- Gives a sheet hull a flat, threaded top on which a removable deck is sealed. Yearly need: 60.
- Datum: centre of the hull opening.
- Below: the hull wall's upper edge, 737 x 440 mm outside, 2.7 mm thick, outer corner radius 8.7 mm; seal-welded.
- Above: a 4.8 mm deck. M5 x 12 bolts pass it at y = ±210, x = -278.5, -223.5, -78.5, 0, 116.5, 236.5, 306.5, and at x = ±358.5, y = ±55, ±165.
- Screw heads 14 mm across and 4.4 mm high hang under the deck at (-321.5, ±198), (-158.5, ±198) and (336.5, ±203). An aerial nut, 17.3 mm over its corners, hangs at (-352.5, -198).
- Geared motors are lowered through the opening and need it clear to y = ±202.
- Each of four cargo posts on the deck brings down up to 1 kN close to this edge.
- Hose water outside.

The deck has to come off and seal again, so the threads belong in something thicker than the 2.7 mm wall. I cut a flat ring from 4.76 mm S235 plate by laser and tap 22 M5 holes. The plate gives six turns of thread, and it welds to the wall without distorting as thin sheet would.

The ring follows the wall's outline and is 17 mm wide. That leaves the opening clear to y = ±203, so the motors pass with 1 mm to spare. The bolt line lies 10 mm in from the outer edge, with 7 mm of plate inside it.

The hanging screw heads would keep the deck off its sealant. Circles of 17 mm are cut at each, and one of 20 mm at the aerial nut. Most only nick the inner edge. At the front posts the ring narrows to 8.5 mm, and at the aerial nut to 6 mm, which still covers the 2.7 mm wall below it.

CAD program (CadQuery, mm):

```python
"""Deck rim. The centre of the hull opening lies at x = 83.5 here, not at the origin."""

import cadquery as cq

SHEET = 2.66
WALL = 4.76
HULL_FRONT = 452
HULL_REAR = -285
HULL_Y = 220
SHELL_R = 6
HULL_MID = (HULL_FRONT + HULL_REAR) / 2
RIM_W = 17
RIM_EDGE = 10
RIM_SCREWS = [(x, side * (HULL_Y - RIM_EDGE)) for x in (-140, 5, 200, 390) for side in (-1, 1)]
RIM_SCREWS += [(x, y) for x in (HULL_REAR + RIM_EDGE, HULL_FRONT - RIM_EDGE) for y in (-165, -55, 55, 165)]
AERIAL_AT = (-269, -198)
RAIL_TABS = [(x, side * (HULL_Y - RIM_EDGE)) for x in (-195, HULL_MID, 320) for side in (-1, 1)]
TRAY_POSTS = [(x, side * y) for x, y in ((-75, 198), (420, 203)) for side in (-1, 1)]  # wider in front: the tray seats one way only
SPARE_SOCKETS = [(-238, side * 198) for side in (-1, 1)]  # for the guide-rope and lighting brackets


def cut_circles(body, places, diameter):
    return body.cut(cq.Workplane("XY").pushPoints(places).circle(diameter / 2).extrude(WALL))


def hull_outline(inset=0):
    return (
        cq.Workplane("XY")
        .center(HULL_MID, 0)
        .rect(HULL_FRONT - HULL_REAR - 2 * inset, 2 * (HULL_Y - inset))
        .extrude(WALL)
        .edges("|Z")
        .fillet(SHELL_R + SHEET)
    )


rim = hull_outline().cut(hull_outline(RIM_W))
rim = cut_circles(rim, TRAY_POSTS + SPARE_SOCKETS, 17)  # room for the heads of their screws
rim = cut_circles(rim, [AERIAL_AT], 20)
rim = cut_circles(rim, RIM_SCREWS + RAIL_TABS, 5)

result = rim
```
